- Carries an air cylinder and the pivot of a bell crank, which together lift one corner of a sheet.
- Datum: the front face of a horizontal bar, at mid-height, on the centre of a suction cup's bracket. x runs along the bar, y up, z forward.
- The bar is 70 high and ends at x = 273. It has holes for M10 screws at x = 106 and 212.
- The cup's bracket reaches to x = 20.
- Crank pivot: an M10 screw at x = 67, y = 65. The crank's mid-plane is at z = 30.
- Cylinder: its axis is parallel to x, at y = -35, z = 30. Its shoulder stands at x = 255 and its M22 nose points toward the cup.
- Loads at the pivot: 295 N along x and 740 N down. The cylinder pushes back with 295 N.
- Dust, oil, vibration. 40 a year.

Cylinder and pivot have to keep their places relative to each other, so one plate holds both. It is laser-cut from 5 mm S235 and has a single bend.

The flat part lies on the bar from x = 45 to 255 and takes both M10 screws. It rises to y = 85, so the pivot's screw passes above the bar and its head has room behind the plate. It drops to y = -60, below the cylinder's axis.

At the end, a flange 52 mm high stands forward with its outer face at x = 255. A 22.5 mm hole in it takes the cylinder's nose.

The worst bending comes from the pivot: 740 N, 27.5 mm in front of the plate's middle, is 20 N m. On a strip 65 mm wide at the bar's top edge that gives about 75 MPa. Zinc plated.

The model, in CadQuery:

```python
"""Peel holder."""

import cadquery as cq

CLEAR = {4: 4.5, 5: 5.5, 6: 6.6, 8: 9, 10: 11, 12: 13.5, 16: 17.5, 20: 22}
BAR_HOLE_PITCH = 106
HOLDER_T = 5
NOSE = 22
PEEL_ARM = 100
PEEL_OUT = 30
PEEL_PIVOT = (67, 65)
PEEL_HOLDER, PEEL_HOLDER_Y, PEEL_HOLDER_HOLES = ((45, 0), (255, 0), (255, 52)), (-60, 85), (1, 2)  # its holes: counted from the cup's


def holes(d, points):
    """Holes along z."""
    return cq.Workplane("XY").pushPoints(points).circle(d / 2).extrude(HOLDER_T)


def folded(points, thick, ys):
    """A bent sheet: points (x, z) are the sharp corners of the outer face, inside radius = thickness."""
    (x0, z0), (x1, _), (_, z1) = points
    back = 2 * thick
    return (
        cq.Workplane("XZ", origin=(0, ys[0], 0))
        .moveTo(x0, z0)
        .lineTo(x1 - back, z0)
        .tangentArcPoint((x1, z0 + back), relative=False)
        .lineTo(x1, z1)
        .lineTo(x1 - thick, z1)
        .lineTo(x1 - thick, z0 + back)
        .tangentArcPoint((x1 - back, z0 + thick), relative=False)
        .lineTo(x0, z0 + thick)
        .close()
        .extrude(ys[0] - ys[1])
    )


nose_hole = (
    cq.Workplane("YZ")
    .center(PEEL_PIVOT[1] - PEEL_ARM, PEEL_OUT)
    .circle((NOSE + 0.5) / 2)
    .extrude(PEEL_HOLDER[1][0])
)

holder = (
    folded(PEEL_HOLDER, HOLDER_T, PEEL_HOLDER_Y)
    .cut(holes(CLEAR[10], [(k * BAR_HOLE_PITCH, 0) for k in PEEL_HOLDER_HOLES]))
    .cut(holes(10.5, [PEEL_PIVOT]))
    .cut(nose_hole)
)

result = holder
```
